An 8 mm polished steel ball on a stud carries one corner of a moving plate through this socket. Heights count from the ball's centre. The plate's underside is at 6 mm, with three M3 screws on an 8.3 mm radius that reach 4 mm into the socket. A sliding cup, 8.04 mm across, and a spring press the ball downward with 9 to 18 N. Above them, from 5 to 6 mm, lies a plug with a three-cornered flange, which must not turn: it is 4.5 mm from centre to flat, with its flats toward the screws and its corners rounded to 2.1 mm. The neck is 2.5 mm at the ball and 3.2 mm at 10.3 mm below its centre, and must swing 45° all round. The joint must also hold when the plate pulls up with up to 6.2 N. It is greased, indoors; 30 a year.

Acetal runs well on greased steel, so the socket is its own bearing and needs no liner. The outside and the funnel are turned; the seat, the plug's pocket and the screw holes are milled.

The ball goes in from above. The mouth below it is 7.4 mm across, 0.6 mm less than the ball, and holds it against a pull. From there a funnel opens to match the neck's flank at 50°, so at the limit the neck lies along a surface and not on an edge.

The outside is 25.4 mm across. Screws straight into acetal would wear their threads, so each gets a melted-in threaded insert in a 4 mm hole, 5 mm deep. The pocket's flats face these holes and leave 1.75 mm of wall below the chamfers. Three arches cut the skirt below the screws, and stop 1.9 mm short of the insert holes so that no thin edge is left.

The part in build123d (millimetres):

```python
"""Socket."""

import math
from build123d import *

LEGS = (0, 120, 240)
LINK_LENGTH = 75  # from the joint at the link's far end to the ball's centre
LEAD_IN = 0.3
DRILL_POINT = 140
HEAD_TO = 61.5
BALL_D = 8
NECK_D = (2.5, 3.2)  # at the ball, at the thread
BALL_SWING = 50  # all round, until the neck lies along the funnel; 45 is needed
NUT_H = 3.2
NECK_L = LINK_LENGTH - HEAD_TO - NUT_H
SOCKET_D, SOCKET_TOP, SOCKET_LAND = 25.4, 6, 1
SOCKET_WAIST, SOCKET_TIP, SOCKET_BOTTOM = 21.8, 17.6, -5
SEAT_D = 8.1
SOCKET_SCREWS = 8.3  # radius
INSERT_D = 4
INSERT_DEPTH = 5
ARCH_W, ARCH_TOP = 4, -1.6
SPRING_FITTED = 1.8
CUP_TOP = 3.2
PLUG_BOTTOM = CUP_TOP + SPRING_FITTED
PLUG_FLOOR = PLUG_BOTTOM - 0.2  # of its pocket; the spring holds the plug up against the top plate
PLUG_RIM, PLUG_PLAY = 1.3, 0.05  # its flange, which lies in the socket
KEY_INRADIUS = 3.2
KEY_R = 0.8
UP = (Align.CENTER, Align.CENTER, Align.MIN)
DOWN = (Align.CENTER, Align.CENTER, Align.MAX)


def polar(radius, angle):
    return radius * math.cos(math.radians(angle)), radius * math.sin(math.radians(angle))


def turned(x, y, angle):
    c, s = polar(1, angle)
    return x * c - y * s, x * s + y * c


def point_length(d):
    return d / 2 / math.tan(math.radians(DRILL_POINT / 2))


def blind_hole(d, depth, lead_in=LEAD_IN):
    """A drilled hole from z = 0 down, with its chamfer and the drill's point."""
    with BuildPart() as hole:
        with BuildSketch(Plane.XZ):
            Polygon((0, 0), (0, -depth - point_length(d)), (d / 2, -depth), (d / 2, -lead_in), (d / 2 + lead_in, 0), align=None)
        revolve(axis=Axis.Z)
    return hole.part


NECK_FROM = math.sqrt(BALL_D**2 - NECK_D[0] ** 2) / 2
MOUTH_R, MOUTH_Z = turned(NECK_D[0] / 2, -NECK_FROM, BALL_SWING)
FUNNEL_SLOPE = math.tan(math.radians(BALL_SWING) + math.atan2((NECK_D[1] - NECK_D[0]) / 2, NECK_L - NECK_FROM))
FUNNEL_R = MOUTH_R + FUNNEL_SLOPE * (MOUTH_Z - SOCKET_BOTTOM)
SEAT_Z = MOUTH_Z + math.sqrt(SEAT_D**2 / 4 - MOUTH_R**2)


def socket_profile():
    rim = (SOCKET_D / 2, SOCKET_TOP - SOCKET_LAND)
    with BuildSketch() as sketch:
        with BuildLine():
            Polyline((SEAT_D / 2, SEAT_Z), (SEAT_D / 2, SOCKET_TOP), (SOCKET_D / 2, SOCKET_TOP), rim)
            ThreePointArc(rim, (SOCKET_WAIST / 2, 0), (SOCKET_TIP / 2, SOCKET_BOTTOM))
            Polyline((SOCKET_TIP / 2, SOCKET_BOTTOM), (FUNNEL_R, SOCKET_BOTTOM), (MOUTH_R, MOUTH_Z))
            RadiusArc((MOUTH_R, MOUTH_Z), (SEAT_D / 2, SEAT_Z), -SEAT_D / 2)
        make_face()
    return sketch.sketch


def key_outline(grown=0):
    with BuildSketch() as sketch:
        RegularPolygon(KEY_INRADIUS + grown, 3, major_radius=False, rotation=90)
        fillet(sketch.vertices(), KEY_R + grown)
    return sketch.sketch


# An arch opens the skirt under each screw; it stops short of the insert's hole, to leave no feather edge
with BuildPart() as arch:
    with Locations((0, 0, ARCH_TOP - ARCH_W / 2)):
        Sphere(ARCH_W / 2)
        Cylinder(ARCH_W / 2, -SOCKET_BOTTOM, align=DOWN)
        Cylinder(ARCH_W / 2, SOCKET_SCREWS, align=UP, rotation=(0, 90, 0))
        Box(SOCKET_SCREWS, ARCH_W, -SOCKET_BOTTOM, align=(Align.MIN, Align.CENTER, Align.MAX))
with BuildPart() as socket:
    revolve(Plane.XZ * socket_profile(), Axis.Z)
    extrude(Pos(0, 0, PLUG_FLOOR) * key_outline(PLUG_RIM + PLUG_PLAY), SOCKET_TOP - PLUG_FLOOR, mode=Mode.SUBTRACT)
    chamfer(socket.faces().sort_by(Axis.Z)[-1].inner_wires()[0].edges(), LEAD_IN)
    with PolarLocations(SOCKET_SCREWS, len(LEGS), -90):
        add(arch.part, mode=Mode.SUBTRACT)
        with Locations((0, 0, SOCKET_TOP)):
            add(blind_hole(INSERT_D, INSERT_DEPTH), mode=Mode.SUBTRACT)

result = socket.part
```
